Ten batteries (26 kg, each 151×65×94, up to 1 over) slide as one drawer. Datum: x, y from the drawer's middle, y rearward, z from its runner (mm).
- Runner: 202.4 wide, 112 under its lips; end stop y 262.5, 186 wide, 75 high.
- Retaining plate: y −302.3, takes the drawer's forward push.
- Catch tooth: z 108 to 109.2, rear face y −245.5; stops the drawer after 350.
- Handle bar: 198.4 long, y −291.5, z 45. Rear strap: z 92, screws 150 apart. Either lifts 290 N.
- Rear plug (77, z 40), upright: opening 34×18, screws 46 apart.
- Fuse holder inside right wall: y 209, screws z 32, 72.
- Earth stud M5 (82, 232).
- Lid: 1 thick, underside z 104; side tabs 20 wide, y 0, ±190.
- All screws M3, flush. 6,000 yearly.

The drawer is folded from one 1.2 mm galvanised sheet, turret punched, with no welding or paint. Inside it is 198.4 × 522.6 mm. That takes three rows of three batteries and one crosswise, all 1 mm over size, and leaves a rear corner for plug, fuse and earth stud.

The sides run on forward as horns. They hold the handle bar between them and end 0.4 mm short of the retaining plate. At the rear the sides toe in 15°, so they find the runner and pass outside its stop.

The strap pulls on the rear wall, which a bend at the floor alone would hold poorly. Two tabs on that wall lie along the toes and are screwed to them. The full 290 N puts 145 N on each M3 screw, about 29 MPa in shear.

The side rims are 107 mm high in front and step up to 111 mm at y 104.5. The catch's tooth passes over the low part and meets the step after 350 mm.

CAD program (CadQuery, mm):

```python
"""Tray."""

from math import cos, radians, sin, tan
import cadquery as cq

BEZEL_D = 38
T, BEND_R = 1.2, 1.2  # all sheet
BEND = T + BEND_R
CLEAR = {3: 3.4, 4: 4.5, 5: 5.5}  # clearance holes
COLLAR = {3: 1.1, 4: 1.3, 5: 1.5}  # height of drawn and tapped collars
FLUSH_HEAD = 5  # undercut head
BLOCK_W = 65
BLOCK_L = 151
TRAY_W, TRAY_L, TRAY_H, TRAY_Y = 3 * BLOCK_W + 2 * T + 3.4, 3 * BLOCK_L + BLOCK_W + 2 * T + 4.6, 111, 79  # takes blocks that are 1 over size
TRAY_MID, HORN_Y, HORN_Z, TOE_IN, TOE_L, RIM_Z, RIM_SLOPE = TRAY_Y + TRAY_L / 2, BEZEL_D + T + 0.4, 12, 15, 20, 107, 16
HANDLE_Y = 50
HANDLE_Z = 45
STRAP_PITCH = 150
STRAP_Z = 92
TOE_Y, TIE_W, TIE_L, TIE_GAP, TIE_SCREW_Y = TRAY_L / 2 - 3, 24, 17, 0.1, 12  # tabs tie the rear wall, and so the strap, to the sides
LID_Z, LID_T, LID_TAB, LID_TAB_Y = 104, 1, 20, (-190, 0, 190)
TOOTH_Y = 96
OUT_STOP = 350
PLUG_X, PLUG_Z, FUSE_AT, FUSE_PITCH = 77, 40, (209, 52), 40  # in the tray's free corner
DC_W = 30
UP = (0, 0, 1)
LEFT = (-1, 0, 0)
RIGHT = (1, 0, 0)
FRONT = (0, -1, 0)
BACK = (0, 1, 0)
TRAY_EARTH = (82, 232)


def setback(angle):
    """How far before its outer corner a bend begins."""
    return BEND * tan(radians(angle / 2))


def flange(corner, out, up, length, height, angle=90):
    """A bend and its leg, from the middle of the outer corner: the sheet arrives along out, and turns toward up."""
    leg = height - setback(angle)

    def at(r, turn, along=0):
        a = radians(turn)
        return (-setback(angle) + r * sin(a) + along * cos(a), BEND - r * cos(a) + along * sin(a))

    return (
        cq.Workplane(cq.Plane(corner, out, cq.Vector(out).cross(cq.Vector(up))))
        .moveTo(*at(BEND, 0))
        .threePointArc(at(BEND, angle / 2), at(BEND, angle))
        .lineTo(*at(BEND, angle, leg))
        .lineTo(*at(BEND_R, angle, leg))
        .lineTo(*at(BEND_R, angle))
        .threePointArc(at(BEND_R, angle / 2), at(BEND_R, 0))
        .close()
        .extrude(length / 2, both=True)
    )


def countersinks(body, plane, points):
    return body.copyWorkplane(plane).pushPoints(points).cskHole(CLEAR[3], FLUSH_HEAD, 90, T)


across, last, rear = TRAY_W - 2 * BEND, TOE_Y - setback(TOE_IN), TRAY_L / 2 - T
tie = TRAY_W / 2 - (rear - TOE_Y) * tan(radians(TOE_IN)) - (T + TIE_GAP) / cos(radians(TOE_IN))  # the tabs lie along the toes

# outer faces of the right wall, its toe and the rear wall
wall = cq.Workplane("YZ", origin=(TRAY_W / 2, 0, 0))
toe_in = radians(TOE_IN)
toe = cq.Workplane(cq.Plane((TRAY_W / 2, TOE_Y, STRAP_Z), (-sin(toe_in), cos(toe_in), 0), (cos(toe_in), sin(toe_in), 0)))
back = cq.Workplane("ZX", origin=(0, TRAY_L / 2, 0))

# right wall, with its horn and toe
horn = (
    cq.Workplane("XY")
    .box(T, TRAY_MID - HORN_Y - last, TRAY_H - HORN_Z, centered=False)
    .translate((TRAY_W / 2 - T, HORN_Y - TRAY_MID, HORN_Z))
)
side = (
    flange((TRAY_W / 2, 0, 0), RIGHT, UP, 2 * last, TRAY_H)
    .union(horn)
    .union(flange((TRAY_W / 2, TOE_Y, (HORN_Z + LID_Z) / 2), BACK, LEFT, LID_Z - HORN_Z, TOE_L, TOE_IN))
)
slope = (
    cq.Workplane("YZ")
    .polyline([(last, LID_Z), (last, TRAY_H), (last - RIM_SLOPE, TRAY_H)])
    .close()
    .extrude(TRAY_W / 2, both=True)
)
side = side.cut(slope)  # leads under the bay's lips
rim = (
    cq.Workplane("XY")
    .box(TRAY_W, TRAY_L + TOOTH_Y + OUT_STOP - TRAY_MID, TRAY_H - RIM_Z, centered=(True, False, False))
    .translate((0, -TRAY_L, RIM_Z))
)
side = side.cut(rim)  # its step meets the catch on the way out
side = countersinks(side, wall, [(HANDLE_Y - TRAY_MID, HANDLE_Z)])
side = countersinks(side, toe, [(TIE_SCREW_Y, 0)])
side = side.cut(
    wall.pushPoints([(y, LID_Z + LID_T / 2 + 0.2) for y in LID_TAB_Y])
    .rect(LID_TAB + 1, LID_T + 0.4)
    .extrude(-T)
)

# tab behind the toe, with a tapped collar drawn out on the side away from the screw's head
tab = flange((tie, rear, STRAP_Z), RIGHT, BACK, TIE_W, TIE_L, 90 + TOE_IN)
tab = tab.union(
    toe.workplane(offset=-2 * T - TIE_GAP)
    .moveTo(TIE_SCREW_Y, 0)
    .circle((3 + T) / 2)
    .extrude(-COLLAR[3])
)
tab = tab.copyWorkplane(toe).pushPoints([(TIE_SCREW_Y, 0)]).hole(3)

# floor and walls
part = cq.Workplane("XY").box(across, TRAY_L - 2 * BEND, T, centered=(True, True, False))
for end, width in ((FRONT, across - 2), (BACK, 2 * (tie - setback(90 + TOE_IN)))):
    part = part.union(flange((0, end[1] * TRAY_L / 2, 0), end, UP, width, LID_Z + 2))
for piece in (side, tab):
    part = part.union(piece).union(piece.mirror("YZ"))

# strap, fuse and earth
part = countersinks(part, cq.Workplane("XZ", origin=(0, rear, 0)), [(s * STRAP_PITCH / 2, STRAP_Z) for s in (-1, 1)])
part = countersinks(part, wall, [(FUSE_AT[0], FUSE_AT[1] + s * FUSE_PITCH / 2) for s in (-1, 1)])
part = part.copyWorkplane(cq.Workplane("XY", origin=(0, 0, T))).pushPoints([TRAY_EARTH]).hole(5, T)

# connector seat
part = part.cut(back.moveTo(PLUG_Z, PLUG_X).rect(DC_W + 4, 18).extrude(-T))
part = countersinks(part, back, [(PLUG_Z + s * (DC_W + 16) / 2, PLUG_X) for s in (-1, 1)])

result = part
```
